The motor of a dust collector's fan stands upright on top of the fan housing, with the impeller hanging below on its shaft. This part carries both and closes the housing. The shaft's axis is the datum.

- Motor: IEC 132 B5 flange, 300 mm across, spigot 230 mm, four holes for M12 on a 265 mm circle at 45° to the axes.
- Housing: flat steel top with a 430 mm opening and twelve M8 threads on a 462 mm circle.
- Impeller: 406 mm across. It must come out together with the motor.
- Weight of motor and impeller about 700 N; starting torque 52 N m.
- The motor's earth wire ends here, on an M5 screw that can be reached from above.
- No air leaks; indoor use. 200 a year.

The impeller passes the 430 mm opening, so a plate that covers this opening lets everything lift out in one go. It is a 500 mm disc of 6 mm mild steel, laser cut.

Between the motor's flange and the opening's edge, 65 mm of plate is unsupported. The weight spread round the flange is 700 / (π × 300) = 0.74 N/mm. Times 65 mm this gives 48 N mm per mm, and 6 × 48 / 6² = 8 MPa. That leaves plenty for vibration.

The bore is 230.5 mm, so the spigot centres the motor with 0.25 mm a side. Four 13.5 mm holes take the M12 bolts and twelve 9 mm holes the M8 screws. The torque asks only 52 / 0.231 = 225 N of these twelve together.

The M5 earth thread is 195 mm from the axis, between the motor's flange and the ring of screws. The plate is powder coated, with the motor's seat and the earth point masked so that they conduct.

The part in CadQuery (millimetres):

```python
"""Motor plate."""

import cadquery as cq

HEAVY_T = 6
M8_HOLE = 9
M12_HOLE = 13.5
PLATE_D = 500
PLATE_CIRCLE = 462
PLATE_SCREWS = 12
SPIGOT_D = 230
MOTOR_CIRCLE = 265
PLATE_EARTH = (195, 150)  # radius, angle

result = (
    cq.Workplane("XY")
    .circle(PLATE_D / 2)
    .circle((SPIGOT_D + 0.5) / 2)
    .extrude(HEAVY_T)
)

result = result.cut(
    cq.Workplane("XY")
    .polarArray(PLATE_CIRCLE / 2, 0, 360, PLATE_SCREWS)
    .circle(M8_HOLE / 2)
    .extrude(HEAVY_T)
)

result = result.cut(
    cq.Workplane("XY")
    .polarArray(MOTOR_CIRCLE / 2, 45, 360, 4)
    .circle(M12_HOLE / 2)
    .extrude(HEAVY_T)
)

# tapped M5 for the earth wire
result = result.cut(
    cq.Workplane("XY")
    .polarArray(PLATE_EARTH[0], PLATE_EARTH[1], 360, 1)
    .circle(5 / 2)
    .extrude(HEAVY_T)
)
```
